- Inside a steel-framed cabinet, five cables hang in loops down to a sliding tray. This part holds the block that clamps their upper ends.
- Neighbours: two steel posts, 675.8 mm apart between their inner faces.
- Clamp block: 170 x 30 x 24 mm, midway between the posts, held by two M6 x 30 screws 144 mm apart. They go in from the block's side and must not stand out behind.
- Load: the cables' weight, and 100 N toward the tray if a loop catches.
- Dry, inside the cabinet.
- 40 a year.

A straight bar between the posts is enough: S235, 675.8 x 40 x 6 mm, laser cut, welded at both ends and coated with the frame.

The catching loop pulls across its thin side. With both ends welded, the middle sees 100 x 676 / 8 = 8450 Nmm on a section modulus of 240 mm³, which gives 35 MPa. It bends about 1 mm. The cables' weight acts along the 40 mm side and hardly matters.

The 40 mm height backs the 30 mm clamp block over its whole face. Two M6 threads, 144 mm apart, are tapped straight through. The screw's 30 mm is the block's 24 plus the bar's 6, so it uses the whole thread and ends flush, with no nut to hold behind the bar.

The model, in CadQuery:

```python
"""Cable bar."""

import cadquery as cq

CABINET_W = 780
SKIN = 1.5
TUBE = 50
RIVET_HEAD = 0.6
CABLE_BAR = (40, 6)
CLAMP_SCREWS = [(-72, 0), (72, 0)]
POST_OUT = CABINET_W / 2 - SKIN - RIVET_HEAD
POST_IN = POST_OUT - TUBE

width, t = CABLE_BAR

result = (
    cq.Workplane("XY")
    .rect(2 * POST_IN, width)
    .extrude(t)
    .pushPoints(CLAMP_SCREWS)
    .circle(6 / 2)
    .cutThruAll()
)
```
